At the tip of a swivel arm a vacuum head moves up and down. This plate holds its guides and its cylinder. Datum is the cylinder's vertical axis, with x outward along the arm.

The arm is a 100 mm square tube that ends at x = −70; the plate goes flat against its underside. Two 30 mm rods run 95 mm either side of the axis, on a line turned 62° from x. Their flanged bushes are 45 mm across, come from below and have four M6 screws on a 60 mm circle. The cylinder, 75 mm square, stands on top; its 60 mm nose points down, with four M8 threads on an 80 mm circle. A cable chain's foot sits at x = 90 on two M6 screws, 80 mm apart. If the head jams, the cylinder pushes with 1.9 kN. The head is fixed to the rods and the piston rod, and the jaw that can catch farthest out reaches, when open, to x = −625, back under the arm.

Everything that guides or drives the head meets in one plate, so laser cutting sets all the large holes together and keeps rods and cylinder at their right distances. It is 15 mm S235, because it is welded to the arm.

A rectangle 132 mm wide runs from x = −160, which gives 90 mm of weld under the tube, out to 125 for the cable chain. A rounded bar 104 mm wide crosses it at 62° and surrounds both bushes.

A jammed head bends the plate where it leaves the tube. The worst case is an open jaw caught at x = −625, whose lever the rods pass on through their bushes: 1.9 kN × (625 − 70) mm = 1055 Nm, on 132 x 15 mm, is 213 MPa. S235 yields at 235 MPa, so the plate holds, with a factor of only 1.1. The head's own 40 kg or so add a fifth to the load, but the rounded bar, left out of this sum, makes the plate 195 mm wide at the tube's end.

The cylinder's nose centres in a 60.3 mm hole. The bushes get 45.5 mm, so they can settle to the rods before their screws are tightened. Threads for bushes and cable chain are tapped in the plate; the cylinder's M8 screws pass through from below.

The part in FreeCAD (millimetres):

```python
"""Lower guide plate."""

import math
import FreeCAD as App
import Part
from FreeCAD import Vector


def polar(radius, *angles, about=(0, 0)):
    return [(about[0] + radius * math.cos(math.radians(a)), about[1] + radius * math.sin(math.radians(a))) for a in angles]


def grid(us, vs):
    return [(u, v) for u in us for v in vs]


def both(half):
    return (-half, half)


CLEAR = {5: 5.5, 6: 6.6, 8: 9, 10: 11, 12: 13.5, 16: 17.5, 20: 22, 24: 26}
BEARING_OF_PIVOT = 28
ROD_HALF = 95
GUIDE_PLATE_T = 15
ROD_ANGLE = 90 - BEARING_OF_PIVOT
RODS = polar(ROD_HALF, ROD_ANGLE, ROD_ANGLE + 180)
BUSH_SCREWS = [p for rod in RODS for p in polar(30, *(ROD_ANGLE + 45 + 90 * k for k in range(4)), about=rod)]  # flanged ball bushing LMF 30 L
LIFT_SCREWS = polar(40, *(ROD_ANGLE + 45 + 90 * k for k in range(4)))
ROD_LOCK = (60, 48)
CARRIER_X = (90, 210)
CARRIER_SCREWS = both(40)


def rect(us, vs, r):
    box = Part.makeBox(us[1] - us[0], vs[1] - vs[0], GUIDE_PLATE_T, Vector(us[0], vs[0], 0))
    corners = [e for e in box.Edges if e.BoundBox.ZLength > GUIDE_PLATE_T / 2]
    return box.makeFillet(r, corners)


def slot(between, w, angle):
    x, r = between / 2, w / 2
    wire = Part.Wire([
        Part.LineSegment(Vector(-x, -r, 0), Vector(x, -r, 0)).toShape(),
        Part.Arc(Vector(x, -r, 0), Vector(x + r, 0, 0), Vector(x, r, 0)).toShape(),
        Part.LineSegment(Vector(x, r, 0), Vector(-x, r, 0)).toShape(),
        Part.Arc(Vector(-x, r, 0), Vector(-x - r, 0, 0), Vector(-x, -r, 0)).toShape(),
    ])
    solid = Part.Face(wire).extrude(Vector(0, 0, GUIDE_PLATE_T))
    return solid.rotated(Vector(0, 0, 0), Vector(0, 0, 1), angle)


def holes(d, points=((0, 0),)):
    return [Part.makeCylinder(d / 2, GUIDE_PLATE_T + 2, Vector(x, y, -1)) for x, y in points]


plate = rect((-160, 125), both(66), 10)
plate = plate.fuse(slot(2 * ROD_HALF, 104, ROD_ANGLE)).removeSplitter()

cutters = holes(45.5, RODS)
cutters += holes(6, BUSH_SCREWS)
cutters += holes(ROD_LOCK[0] + 0.3)
cutters += holes(6, grid(CARRIER_X[:1], CARRIER_SCREWS))
cutters += holes(CLEAR[8], LIFT_SCREWS)

result = plate.cut(cutters)
Part.show(result)
```
